To tension a conveyor belt, an M16 × 2 screw on each side pushes the tail pulley's bearing outward, and this part is the screw's fixed nut, against which a jam nut also locks. It sits on the tail side of a 3.42 mm frame flange backed by a 4.76 mm plate, and the screw's 900 N presses it against them; from the midpoint of two M10 bolts, which come through from the bed side 44.5 mm apart vertically and also clamp flange and plate together, joining the conveyor's end frame to its bed, the screw's axis lies 4.35 mm down and 1.3 mm toward the belt. The flange's bend begins 15.4 mm toward the belt and its edge is 19.1 mm the other way, while a roller axle crosses 17 mm in front of the flange, 28 mm above the midpoint; yearly need: 600.

The screw's thrust holds this nut against the frame, so its two bolts need not carry that thrust. They do hold the end frame to the bed, with this block as their nut, so they must be fully tightened. It is a piece of S235 bar, 28.6 × 15.9 mm, sawn to 70 mm, drilled, tapped, tumbled and powder coated with the threads masked.

The thickness gives the M16 thread about one diameter of engagement, ample for 900 N, and still clears the roller axle by 1.1 mm. The width keeps the block 1 mm off the flange's bend, so it seats flat, and leaves 5 mm of metal beside the large thread.

Both M10 holes are tapped, so no nuts have to be held on the tail side. Bolts 20 mm long pass 8.2 mm of frame and engage by 11.8 mm, without standing out in front.

All three threads go right through. Turned round, the same block therefore fits the other side of the conveyor, although the screw is off centre.

The part in CadQuery (millimetres):

```python
"""Take up block. The take-up screw's nut; the two bolts that join end frame and bed hold it.
The origin is the block's middle, midway between the bolts; y is up, and x points away from the belt."""

import cadquery as cq

GA10 = 3.42
PLATE_THICK = 9.53
BOLT = 10
BOLT_PITCH = 1.5
GAUGE = 22.2  # line of the flange holes, from the web's inner face
TOP, DEPTH = 798, 105
BED_MID = TOP - DEPTH / 2
COUPLING_PITCH = 44.5
COUPLING_ZS = (BED_MID + COUPLING_PITCH / 2, BED_MID - COUPLING_PITCH / 2)
ROLLER_D = 48.3
ROLLER_Z = TOP - 18
BELT_Z = ROLLER_Z + ROLLER_D / 2  # underside of the top run
TAIL_D = 126
TAIL_Z = BELT_Z - TAIL_D / 2
GUIDE_SPACER = 12.7
TAKEUP_OUT = GA10 + GUIDE_SPACER + PLATE_THICK / 2  # plane of the take-up, from the web's inner face
SCREW_D = 16
SCREW_PITCH = 2
BLOCK_THICK, BLOCK_WIDTH, BLOCK_HEIGHT = 15.875, 28.575, 70
BLOCK_THREADS = ((SCREW_D, SCREW_PITCH, [(TAKEUP_OUT - GAUGE, TAIL_Z - BED_MID)]), (BOLT, BOLT_PITCH, [(0, z - BED_MID) for z in COUPLING_ZS]))

block = cq.Workplane("XY").box(BLOCK_WIDTH, BLOCK_HEIGHT, BLOCK_THICK)
for d, _, places in BLOCK_THREADS:
    block = block.faces(">Z").workplane(origin=(0, 0, 0)).pushPoints(places).hole(d)

result = block
```
